A cordless pool robot is charged through a socket on top, beside its water outlet. The socket is itself watertight; this cap keeps water and dirt off its contacts while the robot works, at up to 2 m.

Heights are from the deck that the socket sits in:
- A plastic collar, 18 mm outside and 8 mm high, surrounds the socket. Its axis is 69.5 mm from the outlet's axis.
- The cap stands in an opening 29.6 mm wide. Its outer end is round about the collar's axis, and its inner end is hollowed to a radius of 47.2 mm about the outlet.
- The lid's outer face is about 11 mm above the deck there, slightly domed. The cap should fill the opening and not stand proud.
- The owner takes it off and puts it back by hand at each charge, in sun and chlorinated water.
- 30,000 a year.

The cap must seal by its own grip, since the owner fits it by hand and nothing clamps it. Silicone does that, and it stands sun and chlorine. It is pressed in a mould.

Inside is a sleeve with a bore of 16.8 mm. The 18 mm collar stretches it by 7%, which seals it all round and holds it on. Water pressure pushes the cap further down.

The outer shape follows the opening with 0.3 mm of gap, 29 mm wide, and its top copies the lid's dome 0.2 mm below the surface. A solid block of this size would be heavy, slow to cure and stiff to fit, so the walls and the top are 2 mm thick and the sleeve stands free inside them.

There is a price for the flush top: nothing stands up to pull on, and the cap has no tether. The sides are smooth, and the 0.3 mm gap round them takes no fingertip, so the end toward the outlet is made as a pull tab. The walls there are left out to 3 mm past the near side of the sleeve, so that the last 11 mm of the top, and 17 mm at the sides, are free to bend. A slit parts them into two halves; it stops just short of the sleeve in a 2 mm hole, which keeps it from tearing further. A fingertip presses one half down, into the 9 mm of room below it, and hooks under the other. In the middle of each half there are 14 mm between the end and the sleeve, which lets the round of a fingertip in. Let go, both lie flat again and fill the opening. The sleeve alone seals, so the slit costs no tightness.

A rim 4 mm high is left at the foot of the missing walls, so the edges of the pull tab have only 5 to 6 mm of room below them. The opening's lower edge is 1.6 mm above the deck, and the pump draws from under it; without the rim it would take in much more water there that hasn't passed the filters. A little still comes in through the 0.3 mm gap round the cap. The silicone stretches enough to come off the mould over this rim. Whether wet fingers can lift the cap easily and set the soft rim back in its place, and how often the cap gets lost, is to be tested with users.

CAD program (FreeCAD, mm):

```python
"""Port cap. The z axis is the outlet's axis, and the deck that the socket sits in is at z = 187.5 (HORN_Z)."""

import math
import FreeCAD as App
import Part
from FreeCAD import Vector

THIN_WALL = 2.5
LID_TOP_Z, LID_APEX_Y, LID_ALONG_R, LID_ACROSS_R = 201, -14, 465, 1200
TAB_X = 69.5
TAB_W = 29
TAB_R = 47.5
TAB_WALL = 2
COLLAR_D, CAP_GRIP = (14.2, 18), 0.6  # the collar's bore and outside; the cap's sleeve is smaller than the outside by the grip on each side
HORN_Z = 187.5
FREE_X, RIM_H = 62, 4  # the pull tab: from the inner end to this x, only a rim of the walls is left
SLIT_X, SLIT_W, SLIT_HOLE_D = 57, 1, 2  # the slit that halves it ends in a round hole, short of the sleeve


def dome(down=0):
    """All that lies under the lid's outer face, or under a face so much lower."""
    reach, sweep = 200, 60
    top, axis = LID_TOP_Z - down, Vector(0, LID_APEX_Y, LID_TOP_Z - LID_ALONG_R)
    edge = top - reach ** 2 / (2 * LID_ACROSS_R)
    left, right = Vector(-reach, LID_APEX_Y, edge), Vector(reach, LID_APEX_Y, edge)
    crown = Part.BezierCurve()
    crown.setPoles([left, Vector(0, LID_APEX_Y, 2 * top - edge), right])
    sides = Part.makePolygon([right, Vector(reach, LID_APEX_Y, top - 100), Vector(-reach, LID_APEX_Y, top - 100), left])
    face = Part.Face(Part.Wire([crown.toShape()] + sides.Edges))
    face.rotate(axis, Vector(1, 0, 0), -sweep / 2)
    return face.revolve(axis, Vector(1, 0, 0), sweep)


def tab_plan(z, out=0):
    """The cap's plan, grown by out: round at the outer end, hollowed about the outlet at the inner."""
    half, hollow = TAB_W / 2 + out, TAB_R - out
    x = math.sqrt(hollow ** 2 - half ** 2)
    a, b = Vector(x, -half, z), Vector(TAB_X, -half, z)
    c, d = Vector(TAB_X, half, z), Vector(x, half, z)
    return Part.Face(Part.Wire([
        Part.LineSegment(a, b).toShape(),
        Part.Arc(b, Vector(TAB_X + half, 0, z), c).toShape(),
        Part.LineSegment(c, d).toShape(),
        Part.Arc(d, Vector(hollow, 0, z), a).toShape(),
    ]))


def from_end(x, width, z):
    """A block that reaches from beyond the cap's inner end to x, and from z up through the top."""
    return Part.makeBox(x - 40, width, 15, Vector(40, -width / 2, z))


def tab(inside=0):
    """The cap's outer shape, 0.2 below the lid's face, or the room inside it, which is open above the rim at the pull tab."""
    z = HORN_Z - inside
    body = tab_plan(z, -inside).extrude(Vector(0, 0, LID_TOP_Z + 2 - z))
    if inside:
        body = body.fuse(from_end(FREE_X, 2 * TAB_W, HORN_Z + RIM_H))
    return body.common(dome(0.2 + inside))


def sleeve():
    """What grips the socket's collar and seals on it."""
    bore = COLLAR_D[1] - 2 * CAP_GRIP
    height = LID_TOP_Z - HORN_Z
    outside = Part.makeCylinder(bore / 2 + THIN_WALL, height, Vector(TAB_X, 0, HORN_Z))
    hole = Part.makeCylinder(bore / 2, height + 2, Vector(TAB_X, 0, HORN_Z - 1))
    return outside.cut(hole).common(dome(1.2))


cap = tab().cut(tab(TAB_WALL))
cap = cap.fuse(sleeve()).removeSplitter()

# parts the pull tab into two halves
cap = cap.cut(from_end(SLIT_X, SLIT_W, LID_TOP_Z - 6))
cap = cap.cut(Part.makeCylinder(SLIT_HOLE_D / 2, 6, Vector(SLIT_X, 0, LID_TOP_Z - 6)))

result = cap.removeSplitter()
Part.show(result)
```
